The fuel cell pack of a drone needs a lower housing that keeps out rain and guides cooling air. An inner frame carries the equipment.

Datum: the drone's middle, at the underside of the housing's floor; y points to the nose.

- Lid edge: 590 wide, from y = -192 to 334, 258 high at the tank's end and 165 at the nose.
- A 222 mm tank slides out toward -y, its axis 130 high. Beside it, at x = ±143, two 36 mm square catches stand through the wall.
- Four fans blow out sideways at y = -2 and 98, 107 high; their outlet rings are 77.6 across. Air enters at the corners beside the tank and at the nose.
- M5 screws at (±60, ±50) clamp frame, floor and the supports below. Six M4 screws at x = ±62, y = -144.5, -83.5 and 179.5 hold the frame's feet.
- Power lead: a 25 mm hole at (0, 88).
- Lamp windows: two of 38 x 23 mm in the tank's end at x = ±133, 75 high, their tops leaning 15° outward; a round one of 21 mm in the nose at x = 0, 132 high.
- Power button: M12, in the tank's end at x = 105, 39 high.
- Two M6 nozzles through the floor at (±170, -100) let out purged hydrogen and water.
- -5 to 40 °C, sun and rain. 100 a year.

A shell this large at 100 a year doesn't justify an injection mould. I vacuum-form it over a plug in ASA, which stands sun and rain, then drill and rout the openings. The draw stretches 0.25 m² of sheet to about 0.54 m², so 4 mm sheet leaves about 1.9 mm on average. I blow the hot sheet into a bubble before the plug rises into it; otherwise the floor would keep too much of the thickness and the walls would come out well under 1.8 mm.

Forming asks for draft and soft corners. The walls lean 2.7° at the tank's end and 2.4° at the nose, and the bottom corner is a generous curve that grows from 14 mm at the tank's end to over 90 mm at the nose.

The tank gets a 232 mm opening, 5 mm clear all round (3.5 mm where its cap covers it), and the catches 37 mm squares. Each fan outlet is an 81 mm hole. Air enters through 21 slots of 25 x 8.6 mm at each front corner, about 8,900 mm² together, and through a 196 x 58 mm window in the nose.

The frame carries the weight, so the floor is only clamped. Its screw holes are oversize for metal sleeves, because ASA would creep under the preload. The floor touches the plug first and stays thicker than the walls, so I rout its underside down to 1.8 mm, the sleeves' length, where the supports and screw heads bear, and round the power lead's hole, whose grommet is made for a 2 mm panel. Toward the sides the floor dips 8 mm, and a 3 mm hole in each dip drains it.

CAD program (build123d, mm):

```python
"""Pack tub. z counts from the ground under the drone: the underside of the tub's floor lies at z = 490."""

import functools
import math
from build123d import *

BOND = 0.1  # glue line
LIMITER = {4: (6, 4.3), 5: (7, 5.3)}
SLEEVED_HOLE = {d: outside + 0.2 for d, (outside, _) in LIMITER.items()}
DRAIN = 3
LEAD_GROMMET = (25, 20, 2)
SADDLE_BOLT = (60, 50)
LEAD_AT = (0, 88)
TANK_Z, PACK_FLOOR, PACK_TOP, APEX_Y, SHELL, LID_WALL, SHELL_DRAFT, LOBE = 620, 490, 765, -35, 1.8, 1.2, 2.7, 8
SEAM_GAP = 0.8
TUB_DRAIN = (185, 48)
PACK_ROWS = [(0, -192, 748, 14, 16, 0, -158, 22), (55, -191, 736, 14, 16, 42, -158, 24), (105, -189, 708, 16, 20, 78, -153, 30), (150, -183, 689, 24, 32, 94, -140, 38),
             (195, -166, 683, 36, 46, 99, -118, 46), (235, -136, 681, 46, 58, 100, -90, 54), (266, -95, 680, 52, 66, 100, -58, 58), (287, -40, 679, 55, 70, 100, -18, 60),
             (295, 25, 678, 56, 70, 100, 26, 60), (290, 92, 677, 56, 70, 100, 72, 60), (272, 156, 674, 58, 74, 100, 118, 58), (240, 215, 670, 64, 86, 99, 160, 55),
             (195, 265, 665, 74, 104, 92, 194, 52), (140, 301, 660, 84, 122, 72, 215, 48), (72, 326, 656, 90, 132, 38, 224, 45), (0, 334, 655, 92, 135, 0, 226, 45)]
MOUTH_D = 232
GRILLE_AT, GRILLE_TURN, GRILLE_SLOT, GRILLE_PITCH, GRILLE_COUNT = (245, -112, 598), 51, (25, 8.6, 1.8), (31, 14.5), (3, 7)
WINDOW_AT, WINDOW, WINDOW_LEAN = (133, 565), (38, 23), 15
BUTTON_AT, NOZZLE_AT, NOSE_LAMP = (105, 529), (170, -100), (622, 21)
FAN_Y = (-2, 98)
FAN_Z = 597
OUTLET_D = 75
NOSE_Z = 552
NOSE_WINDOW = (196, 58)
STACK_Y = 48
BAY = 232
MOUTH_Y, BULKHEAD_Y = -160, (STACK_Y - BAY / 2, STACK_Y + BAY / 2)
FOOT = (23, 15.5)
FOOT_X = 62
FOOT_Y = (MOUTH_Y + FOOT[1], BULKHEAD_Y[0] - FOOT[1], BULKHEAD_Y[1] + FOOT[1])
FOOT_SPOTS = [(s * FOOT_X, y) for y in FOOT_Y for s in (1, -1)]
CATCH_X = 143
CATCH = (36, 36, 48)


def sin(a):
    return math.sin(math.radians(a))


def cos(a):
    return math.cos(math.radians(a))


def tan(a):
    return math.tan(math.radians(a))


def four(x, y):
    return [(x, y), (-x, y), (-x, -y), (x, -y)]


def loop(points):
    """A smooth closed curve through points."""
    return Wire([Edge.make_spline([Vector(p) for p in points], periodic=True, parameters=list(range(len(points) + 1)))])


def pin(place, d, start, end):
    """A round along the z of a place."""
    return place * Solid.make_cylinder(d / 2, end - start, Plane.XY.offset(start))


FLIP = Rot(180, 0, 0)
PACK_RING = PACK_ROWS + [(-x, y, z, a, b, -u, v, w) for x, y, z, a, b, u, v, w in PACK_ROWS[-2:0:-1]]


def ease(value, start, end):
    t = min(max((value - start) / (end - start), 0), 1)
    return t * t * (3 - 2 * t)


def inward(k):
    before, after = PACK_RING[k - 1], PACK_RING[(k + 1) % len(PACK_RING)]
    return Vector(before[1] - after[1], after[0] - before[0], 0).normalized()


def tub_point(k, s):
    """The tub's skin under seam point k: s runs down the wall (0 to 1), round the corner (to 2) and in to the flat floor (to 3)."""
    x, y, z, wide, high, u, v, _ = PACK_RING[k]
    floor = lambda p: PACK_FLOOR - LOBE * ease(abs(p.X), 100, 165) * ease(p.Y, -175, -105) * ease(p.Y, 235, 170)
    seam = Vector(x, y, z)
    foot = seam + inward(k) * (wide + (z - PACK_FLOOR - high) * tan(SHELL_DRAFT))
    foot = Vector(foot.X, foot.Y, floor(foot))
    if s > 2:
        p = foot + (Vector(u, v, 0) - foot) * (s - 2)
        return Vector(p.X, p.Y, floor(p))
    turn = SHELL_DRAFT * high / wide
    turn += (90 - turn) * max(s - 1, 0)
    corner = foot - inward(k) * wide * cos(turn) + Vector(0, 0, high * (1 - sin(turn)))
    return seam + (corner - seam) * min(s, 1)


def lid_height(x, y):
    ridge = PACK_TOP - (74 * ((y - APEX_Y) / 370) ** 2 if y > APEX_Y else 6 * ((y - APEX_Y) / 155) ** 2)
    shoulder = 725 - 45 * (y / 330) ** 2 - 12 * (x / 295) ** 4
    return shoulder + (ridge - shoulder) * cos(min(abs(x) / 212, 1) * 90) ** 2


def lid_point(k, s):
    """The lid's skin over seam point k: s runs round the edge (0 to 1) and in to the crown (to 2)."""
    x, y, z, *_, wide = PACK_RING[k]
    turn = 10 + 80 * min(s, 1)
    p = Vector(x, y, 0) + inward(k) * wide * (cos(10) - cos(turn))
    if s > 1:
        p += (Vector(0, APEX_Y, 0) - p) * (s - 1) * 0.985
    share = (sin(turn) - sin(10)) / (1 - sin(10))
    return Vector(p.X, p.Y, PACK_TOP if s == 2 else z + SEAM_GAP + (lid_height(p.X, p.Y) - z - SEAM_GAP) * share)


WALLS = {tub_point: SHELL, lid_point: LID_WALL}
SHELL_BANDS = {tub_point: [(0, 1), (1, 1.2, 1.4, 1.6, 1.8, 2), (2, 2.25, 2.5, 2.75, 3)], lid_point: [(0, 0.25, 0.5, 0.75, 1), [1 + k / 8 for k in range(9)]]}


def shell_points(point, s, inset):
    """One ring of the tub's or the lid's skin, moved into the pack by inset."""
    last, way, count, ring = SHELL_BANDS[point][-1][-1], 1 if point is tub_point else -1, len(PACK_RING), []
    for k in range(count):
        down = point(k, min(s + 0.01, last)) - point(k, max(s - 0.01, 0))
        along = point((k + 1) % count, s) - point(k - 1, s)
        normal = Vector(0, 0, way) if s == last else along.cross(down).normalized() * way
        ring.append(point(k, s) + normal * inset)
    return ring


def shell_faces(point, inset):
    bands = [[loop(shell_points(point, s, inset)) for s in band] for band in SHELL_BANDS[point]]
    return [face for band in bands for face in Shell.make_loft(band).faces()] + [Face(bands[-1][-1])]


@functools.cache
def shell_skin(point, outer, inner):
    """The layer of the tub or the lid between two insets."""
    rim = Shell.make_loft([loop(shell_points(point, 0, inset)) for inset in (outer, inner)])
    return Solid(Shell([*shell_faces(point, outer), *rim.faces(), *shell_faces(point, inner)])).fix()


def on_shell(point, start, way):
    """Where a line from outside meets the tub or the lid: a place whose z points out of the pack."""
    spot, normal = min(shell_skin(point, 0, WALLS[point]).find_intersection_points(Axis(start, way)), key=lambda hit: (hit[0] - Vector(start)).length)
    return Plane(spot, z_dir=normal if normal.dot(Vector(way)) < 0 else -normal).location


FRONT = Plane((0, -230, 0), (1, 0, 0), (0, -1, 0))  # sketches on it read as x, z
NOSE = Plane((0, 350, 0), (-1, 0, 0), (0, 1, 0))
GRILLES = [Plane((s * GRILLE_AT[0], *GRILLE_AT[1:]), (cos(GRILLE_TURN), s * sin(GRILLE_TURN), 0), (s * sin(GRILLE_TURN), -cos(GRILLE_TURN), 0)) for s in (1, -1)]


def window_shape(side, more=0.0):
    with BuildSketch() as shape:
        with Locations((side * WINDOW_AT[0], WINDOW_AT[1])):
            SlotOverall(WINDOW[0] + 2 * more, WINDOW[1] + 2 * more, rotation=90 - side * WINDOW_LEAN)
    return shape.sketch


def mouth_shape():
    """The openings in the tub's front: tank, catches and lamp windows."""
    with BuildSketch() as shape:
        with Locations((0, TANK_Z)):
            Circle(MOUTH_D / 2)
            with Locations((CATCH_X, 0), (-CATCH_X, 0)):
                RectangleRounded(CATCH[0] + 1, CATCH[1] + 1, 3.5)
        add([window_shape(s, BOND * 1.5) for s in (1, -1)])
    return shape.sketch


def grille_shape():
    with BuildSketch() as shape:
        with GridLocations(*GRILLE_PITCH, *GRILLE_COUNT):
            RectangleRounded(*GRILLE_SLOT)
    return shape.sketch


def outlet_shape():
    with BuildSketch() as shape:
        with Locations(*[(y, FAN_Z) for y in FAN_Y]):
            Circle(OUTLET_D / 2 + 3)
    return shape.sketch


def nose_shape():
    with BuildSketch() as shape:
        with Locations((0, NOSE_Z)):
            RectangleRounded(*NOSE_WINDOW, 12)
        with Locations((0, NOSE_LAMP[0])):
            Circle(NOSE_LAMP[1] / 2 + BOND * 1.5)
    return shape.sketch


@functools.cache
def button_place():
    return on_shell(tub_point, (BUTTON_AT[0], -400, BUTTON_AT[1]), (0, 1, 0))


@functools.cache
def nozzle_places():
    return [on_shell(tub_point, (s * NOZZLE_AT[0], NOZZLE_AT[1], 400), (0, 0, 1)) for s in (1, -1)]


def tub_holes():
    """Holes drilled in the tub: a place whose z points out of it, and the diameter."""
    floor = [(spot, SLEEVED_HOLE[5]) for spot in four(*SADDLE_BOLT)] + [(spot, SLEEVED_HOLE[4]) for spot in FOOT_SPOTS] + [(LEAD_AT, LEAD_GROMMET[0])]
    drains = [(Pos(s * TUB_DRAIN[0], TUB_DRAIN[1], PACK_FLOOR - LOBE) * FLIP, DRAIN) for s in (1, -1)]
    return [(Pos(x, y, PACK_FLOOR) * FLIP, d) for (x, y), d in floor] + drains + [(button_place(), 12.2)] + [(place, 6.1) for place in nozzle_places()]


@functools.cache
def make_tub():
    with BuildPart() as tub:
        add(shell_skin(tub_point, 0, SHELL))
        extrude(FRONT * mouth_shape(), -90, mode=Mode.SUBTRACT)
        extrude(NOSE * nose_shape(), -125, mode=Mode.SUBTRACT)
        for plane in GRILLES:
            extrude(plane.offset(12) * grille_shape(), -40, mode=Mode.SUBTRACT)
        extrude(Plane.YZ * outlet_shape(), 320, both=True, mode=Mode.SUBTRACT)
        add([pin(place, d, -4, 2) for place, d in tub_holes()], mode=Mode.SUBTRACT)
    return tub.part


result = make_tub()
```
